Deep in a robot's wrist neck a ball bearing locates a drive shaft with a bevel gear. The bearing must be held firmly before the neck is joined to the forearm, so that the gear mesh can be set on the bench. Zero is the bearing's open side, and distances run toward the forearm.

1. Bearing 16006: 30 × 55 × 9 mm, against a shoulder in a 55 mm bore. Only its outer ring may be touched.
2. The bore ends at 98.5 mm in a face with four M4 threads on a 65 mm circle, at 45° to the neck's sides. Round that face is a 75 mm counterbore.
3. The forearm's spigot later fills the counterbore down to 108.5 mm.
4. The shaft is 34.9 mm across and turns at up to 1,920 rpm.
5. The gear pushes the bearing toward the forearm with about 180 N.
6. 150 a year.

A circlip would hold the bearing but leave play, and the mesh would move with it. A long sleeve screwed to the face at 98.5 mm clamps the outer ring instead.

The tube is 54.8 mm outside, loose in the 55 mm bore, and 49 mm inside. It presses only on the outer ring and stays 7 mm off the shaft. Its section is π/4 × (54.8² − 49²) = 473 mm², so the gear's 180 N hardly loads it.

The flange is 74 mm across and 4 mm thick, with four 4.5 mm holes. Its underside is at 99.5 mm, 1 mm off the neck. That gap makes the screws pull on the bearing and not on the face. The sleeve ends at 103.5 mm and the M4 heads at 107.5 mm, 1 mm short of the forearm's spigot.

C45 hollow bar is turned and drilled, with little to remove from the bore.

The model, in build123d:

```python
"""Bearing sleeve. Here z runs toward the forearm from the wrist's centre, so the bearing's open side, the brief's zero, is at z = 51.5."""

import math
from typing import NamedTuple
from build123d import *

PITCH = {3: 0.5, 4: 0.7, 5: 0.8, 6: 1, 8: 1.25, 10: 1.5, 12: 1.75, 16: 2, 20: 2.5}
CLEARANCE = {3: 3.4, 4: 4.5, 5: 5.5, 6: 6.6, 8: 9, 10: 11, 12: 13.5, 16: 17.5, 20: 22}  # ISO 273 medium
SPOT_FACE, SPOT_FACE_D = 0.5, {5: 11, 6: 12, 8: 17}  # under the heads of screws on castings


def point(axis, at, level):
    u, v = at
    return Vector({"x": (level, u, v), "y": (u, level, v), "z": (u, v, level)}[axis])


def polar(radius, angle, centre=(0, 0)):
    return centre[0] + radius * math.cos(math.radians(angle)), centre[1] + radius * math.sin(math.radians(angle))


def ring(diameter, count, first=0, centre=(0, 0)):
    return [polar(diameter / 2, first + 360 * k / count, centre) for k in range(count)]


class Holes(NamedTuple):
    """Like holes from one level to another: "drill", "tap", "ream" or "counterbore"."""
    axis: str
    places: list
    d: float
    start: float
    end: float
    kind: str = "drill"

    def about(self, centre):
        return self._replace(places=[(u + centre[0], v + centre[1]) for u, v in self.places])


class Screws(NamedTuple):
    """A set of screws: their heads bear at one level, and the tapped piece begins at another."""
    axis: str
    places: list
    m: int
    length: int
    head: float
    face: float
    standard: str = "ISO4762"

    @property
    def way(self):
        return 1 if self.face > self.head else -1

    def clear(self):
        return Holes(self.axis, self.places, CLEARANCE[self.m], self.head, self.face)

    def tapped(self, to=None):
        end = self.head + self.way * (self.length + math.ceil(1.5 * PITCH[self.m]))
        return Holes(self.axis, self.places, self.m, self.face, end if to is None else to, "tap")

    def sunk(self, d, surface):
        return Holes(self.axis, self.places, d, surface, self.head, "counterbore")

    def spot_faces(self):
        return self.sunk(SPOT_FACE_D[self.m], self.head - self.way * SPOT_FACE)


class Round(NamedTuple):
    """A turned shape: outside and inside as level, diameter, level, diameter, ..., level."""
    outside: tuple
    inside: tuple = ()
    chamfer: float = 0.5


WRIST_LENGTH = 165
CENTRE = (0, 0)
MITRE_ABUTMENT = 42.5  # from the wrist's centre to the shoulder that the bearing sits against
BEARING_16006 = (30, 55, 9)
WRIST_SPIGOT = 75
SLEEVE_SCREWS = Screws("x", ring(65, 4, 45), 4, 12, WRIST_LENGTH - 10, WRIST_LENGTH - 15)
J5_SHOULDER = MITRE_ABUTMENT + BEARING_16006[2]
BEARING_SLEEVE = Round((J5_SHOULDER, BEARING_16006[1] - 0.2, SLEEVE_SCREWS.face + 1, WRIST_SPIGOT - 1, SLEEVE_SCREWS.head), (J5_SHOULDER, 49, SLEEVE_SCREWS.head))
SLEEVE_HOLES = SLEEVE_SCREWS.clear()._replace(axis="z", end=BEARING_SLEEVE.outside[2])
ADD = Mode.ADD
CUT = Mode.SUBTRACT


def closed(arcs):
    """A face from arcs (start, middle, end) and sharp corners, joined by lines."""
    edges = []
    for arc, following in zip(arcs, arcs[1:] + arcs[:1]):
        if len(arc) == 3:
            edges.append(Edge.make_three_point_arc(*arc))
        if (following[0] - arc[-1]).length > 1e-6:
            edges.append(Edge.make_line(arc[-1], following[0]))
    face = Face(Wire(edges))
    return face if face.normal_at().Z > 0 else closed([arc[::-1] for arc in arcs[::-1]])


def outline(corners, inset=0):
    """A polygon with rounded corners, drawn smaller all round by inset."""
    spots = [Vector(c[0], c[1]) for c in corners]
    hand = math.copysign(1, sum(a.cross(b).Z for a, b in zip(spots, spots[1:] + spots[:1])))
    arcs = []
    for k, spot in enumerate(spots):
        back, ahead = (spots[k - 1] - spot).normalized(), (spots[(k + 1) % len(spots)] - spot).normalized()
        half, middle = math.acos(back.dot(ahead)) / 2, (back + ahead).normalized()
        shift = inset * math.copysign(1, hand * ahead.cross(back).Z)
        spot = spot + middle * (shift / math.sin(half))
        if len(corners[k]) > 2 and corners[k][2]:
            radius = max(corners[k][2] - shift, min(corners[k][2], 3))
            leg = radius / math.tan(half)
            arcs.append((spot + back * leg, spot + middle * (radius / math.sin(half) - radius), spot + ahead * leg))
        else:
            arcs.append((spot,))
    return closed(arcs)


def spin(profile, axis="z", at=CENTRE, mode=ADD, seam=0):
    """Revolves corners (radius, level, corner radius) about an axis."""
    radial, way = point(axis, polar(1, seam), 0), point(axis, CENTRE, 1)
    revolve(Plane(point(axis, at, 0), radial, radial.cross(way)) * outline(profile), Axis(point(axis, at, 0), way), mode=mode)


def profile(shape):
    """The corners (radius, level) of a turned shape, with its outer edges chamfered."""
    def side(run):
        return [(run[k] / 2, run[k + step]) for k in range(1, len(run), 2) for step in (-1, 1)]
    spots = [Vector(p) for p in side(shape.outside) + side(shape.inside or (shape.outside[0], 0, shape.outside[-1]))[::-1]]
    corners = []
    for k, spot in enumerate(spots):
        back, ahead = spots[k - 1] - spot, spots[(k + 1) % len(spots)] - spot
        size = min(shape.chamfer, round(back.length / 3, 1), round(ahead.length / 3, 1))
        broken = size and spot.X > 0 and ahead.cross(back).Z > 0
        corners += [spot + back.normalized() * size, spot + ahead.normalized() * size] if broken else [spot]
    return [(c.X, c.Y) for c in corners]


def drill(*sets):
    """Cuts sets of holes; threads are plain at their major diameter."""
    add([Solid.make_cylinder(h.d / 2, abs(h.end - h.start), Plane(point(h.axis, at, h.start), z_dir=point(h.axis, CENTRE, h.end - h.start)))
         for h in sets for at in h.places], mode=CUT, clean=False)


def turned(shape, axis="z", *holes):
    with BuildPart() as part:
        spin(profile(shape), axis, seam=180)
        if holes:
            drill(*holes)
    return part.part


result = turned(BEARING_SLEEVE, 'z', SLEEVE_HOLES)
```
